Children take this toy's frame apart with their fingers, and this is the piece they turn. There are six in each toy: 600,000 a year.

It drops into a stack of two parts. The stack lies below the face its head sits on, z 0. From there a 5.5 mm bore, drafted 0.5° a side, goes at least 9.5 mm deep. Two 2.14 mm grooves run down its wall to z -7.3, centred 1.95 mm off the axis on opposite sides, 90° from the slot below. Next comes a 3.05 mm hole with a slot of 4.85 by 1.65 mm.

The stack's far face is at z -21.2. Two ramps in it, within a 5.1 mm circle, rise to lands at z -20.2 and stops a quarter turn from the slot. It must stay locked in rough play, and when the toy is lifted by its head (0.9 N a key).

It works as a bayonet. A cross bar of 4.6 by 1.4 mm passes the slot, climbs the ramps and lies flat on the lands, 20.2 mm under the head. The bar is 2.5 mm deep and its upper edges are chamfered to start on the ramp.

The head is 6.2 mm across with a 1.6 mm tab for finger and thumb. Under it, a 5.4 mm collar, 9 mm long, turns freely in the bore.

To keep it locked, a tongue 7 mm long and 1.6 mm wide is cut from the collar's side and carries a round nib. Between the grooves the nib is pushed in by about 0.2 mm, which takes roughly 0.8 N; at the quarter turn it drops into a groove with a click.

ABS is springy enough for that and moulds cheaply. Tab, nib and bar all lie in the parting plane, and the mould halves meet in the slit behind the tongue, so no slide is needed.

The model, in build123d:

```python
"""Long key."""

from math import radians, tan
from build123d import *

WALL = 1.2
DRAFT = 1
PLAY = 0.1
LEAD_IN = 0.3
STAND_H = 54
LOWER_Z = STAND_H
UPPER_Z = 74
UPPER_TOP = UPPER_Z + WALL
KEY_D, KEY_RIM, KEY_H, KEY_TAB = 6.2, 1.3, 5.6, 1.6
KEY_STACK = UPPER_TOP - LOWER_Z
COLLAR_D, COLLAR_H, COLLAR_DRAFT, SHANK_D = 5.5, 9, 0.5, 2.8
TONGUE_L, TONGUE_W, TONGUE_Y, TONGUE_SLIT = 7, 1.6, 1.6, 1
NIB_D, NIB_Y, NIB_Z = 2, 1.95, -6.2  # the tongue gives 0.2 between the grooves: 0.8 N on the nib, 6 N mm on the tab
BAR_L, BAR_W, BAR_H, BAR_NOSE = 4.6, 1.4, 2.5, 0.2
RAMP_SINK = 1
UP = (Align.CENTER, Align.CENTER, Align.MIN)


def level(z):
    return Plane.XY.offset(z)


def boss(places, d, start, end, mode=Mode.ADD, draft=DRAFT):
    """Round bosses or cored holes along z, d across at start and drafted toward end."""
    far = d / 2 - abs(end - start) * tan(radians(draft))
    with Locations(*[Location((x, y, start), (0 if end > start else 180, 0, 0)) for x, y in places]):
        if draft:
            Cone(d / 2, far, abs(end - start), align=UP, mode=mode)
        else:
            Cylinder(d / 2, abs(end - start), align=UP, mode=mode)


def peg(places, d, root, tip):
    """Straight pegs along z, with a chamfered tip."""
    shoulder = tip - (LEAD_IN if tip > root else -LEAD_IN)
    boss(places, d, root, shoulder, draft=0)
    boss(places, d, shoulder, tip, draft=45)


def block(places, length, width, start, end, mode=Mode.ADD, draft=DRAFT):
    """Rectangular ribs or pockets along z, of that size at start and drafted toward end."""
    with BuildSketch(level(start)) as plan:
        with Locations(*places):
            Rectangle(length, width)
    extrude(plan.sketch, end - start, taper=draft, mode=mode)


def turned(points, mode=Mode.ADD, rounds=()):
    """A (radius, z) outline revolved about z; rounds are (corner, radius)."""
    with BuildSketch(Plane.XZ) as section:
        Polygon(*points, align=None)
        for corner, radius in rounds:
            fillet(section.vertices().sort_by_distance((*corner, 0))[0], radius)
    revolve(section.sketch, Axis.Z, mode=mode)


CENTRE = [(0, 0)]
stack = KEY_STACK

grip, half = stack - RAMP_SINK, BAR_W / 2
with BuildPart() as body:
    with BuildSketch(Plane.XZ) as section:
        Rectangle(KEY_D + 1, KEY_RIM, align=(Align.CENTER, Align.MIN))
        Rectangle(KEY_TAB, KEY_H, align=(Align.CENTER, Align.MIN))
        fillet([v for v in section.vertices() if abs(v.X) < KEY_TAB and abs(v.Y - KEY_RIM) < 0.01], 1.4)
        fillet(section.vertices().group_by(Axis.Y)[-1], 0.4)
    extrude(amount=KEY_D, both=True)
    turned([(0, 0), (KEY_D / 2, 0), (KEY_D / 2, KEY_H + 0.1), (0, KEY_H + 0.1)], Mode.INTERSECT, [((KEY_D / 2, KEY_H + 0.1), 0.9)])
    # The collar turns freely in its bore. A tongue cut from its side carries the detent's nib
    boss(CENTRE, COLLAR_D - PLAY, 0, LEAD_IN - COLLAR_H, draft=COLLAR_DRAFT)
    boss(CENTRE, COLLAR_D - 3 * PLAY, LEAD_IN - COLLAR_H, -COLLAR_H, draft=45)
    with Locations((0, NIB_Y, NIB_Z)):
        Sphere(NIB_D / 2)
    with BuildPart(mode=Mode.SUBTRACT):
        block([(0, TONGUE_Y - TONGUE_SLIT + KEY_D / 2)], KEY_D, KEY_D, 0, -TONGUE_L - TONGUE_SLIT, draft=0)
        block([(0, TONGUE_Y + KEY_D / 2)], TONGUE_W, KEY_D, 0, -TONGUE_L, Mode.SUBTRACT, draft=0)
    peg(CENTRE, SHANK_D, -COLLAR_H, -grip - BAR_H)
    # The cross bar lies flat on its lands; its upper edges are chamfered
    with BuildSketch(Plane.XZ):
        top = (half, -grip - BAR_NOSE), (half - BAR_NOSE, -grip)
        Polygon((-half, -grip - BAR_H), (half, -grip - BAR_H), *top, *[(-x, z) for x, z in top[::-1]], align=None)
    extrude(amount=BAR_L / 2, both=True)

result = body.part
```
